Two depth cameras look out of the front of a cleaning robot, one level and one 30 degrees down at the floor. Design their common mount, which must come off toward the front with both cameras on it.

Datum: the front face of a steel mast, on the centre plane, at the height of the level camera's axis. The front panel's inner face is 28 mm ahead. The tilted camera's window, 96 × 25 mm, is centred 31.5 mm above datum, and the camera may stand into it.

Each camera weighs 75 g and is 90 wide, 25 high and 25 deep. Two M3 threads in its back lie 22.5 mm either side of its middle. The mast has M3 threads at ±20 mm, 22 below datum, and 8 mm clearance holes at ±22.5, level with datum. Dry, some vibration. We build 1,500 robots a year.

Depth decides this part. Of the 28 mm between mast and panel the level camera takes 25, so 2 mm sheet leaves 1 mm of air. The cameras weigh 150 g together, and 2 mm S235 is ample for that. It is laser cut, bent once, deburred and powder coated.

The lower part lies flat on the mast. The heads of the level camera's screws sink into the mast's 8 mm holes. The plate's own two screws sit below that camera, where a driver reaches them from the front.

27 mm above datum the plate bends forward by 30 degrees, which aims the upper camera down without a wedge. Its middle sits 14.5 mm past the bend, so its lower edge, 12.5 mm below that, stays clear of the bend. The lean also opens room behind for its screw heads. The width of 60 mm leaves 5.8 mm outside the camera screws' holes.

The model, in CadQuery:

```python
"""Camera plate. Both cameras come off with it, from the front; its top leans forward.

X points forward, Y to the left and Z up; the brief's datum lies at (186, 0, 462).
"""

import math
import cadquery as cq

SIDES = (-1, 1)  # right, left
CLEAR = {3: 3.4, 4: 4.5, 5: 5.5, 6: 6.6, 8: 9}  # clearance holes by thread
CAMERA_Z = (493.5, 462)
CAMERA_SCREW = 22.5
CAMERA_PLATE_SCREWS = [(-20, 440), (20, 440)]
CAMERA_TILT, CAMERA_BEND_Z = 30, 489  # degrees that the upper camera looks down, and height of the bend
SHEET = 3
LIGHT = 2
MAST_WEB = 183


def polar(r, angle, at=(0, 0)):
    return at[0] + r * math.cos(math.radians(angle)), at[1] + r * math.sin(math.radians(angle))


def camera_planes():
    """The backs of the upper and the lower camera."""
    x, (c, s) = MAST_WEB + SHEET + LIGHT / 2, polar(1, CAMERA_TILT)
    up, out = cq.Vector(s, 0, c), cq.Vector(c, 0, -s)
    return [
        cq.Plane(cq.Vector(x, 0, CAMERA_BEND_Z) + up * 14.5 + out * (LIGHT / 2), (0, 1, 0), out),
        cq.Plane((x + LIGHT / 2, 0, CAMERA_Z[1]), (0, 1, 0), (1, 0, 0)),
    ]


x = MAST_WEB + SHEET + LIGHT / 2
half = LIGHT / 2
bottom = CAMERA_PLATE_SCREWS[0][1] - 7
top = polar(25, 90 - CAMERA_TILT, (x, CAMERA_BEND_Z))
miter = half * math.tan(math.radians(CAMERA_TILT / 2))

# bent sheet, inside radius LIGHT
plate = (
    cq.Workplane("XZ")
    .polyline([
        (x - half, bottom),
        (x + half, bottom),
        (x + half, CAMERA_BEND_Z - miter),
        polar(half, -CAMERA_TILT, top),
        polar(half, 180 - CAMERA_TILT, top),
        (x - half, CAMERA_BEND_Z + miter),
    ])
    .close()
    .extrude(30, both=True)
    .edges(cq.selectors.NearestToPointSelector((x - half, 0, CAMERA_BEND_Z + miter)))
    .fillet(2 * LIGHT)
    .edges(cq.selectors.NearestToPointSelector((x + half, 0, CAMERA_BEND_Z - miter)))
    .fillet(LIGHT)
)

plate = (
    plate.copyWorkplane(cq.Workplane("YZ", origin=(x + half, 0, 0)))
    .pushPoints(CAMERA_PLATE_SCREWS)
    .hole(CLEAR[3], LIGHT)
)
for plane in camera_planes():
    plate = (
        plate.copyWorkplane(cq.Workplane(plane))
        .pushPoints([(s * CAMERA_SCREW, 0) for s in SIDES])
        .hole(CLEAR[3], LIGHT)
    )

result = plate
```
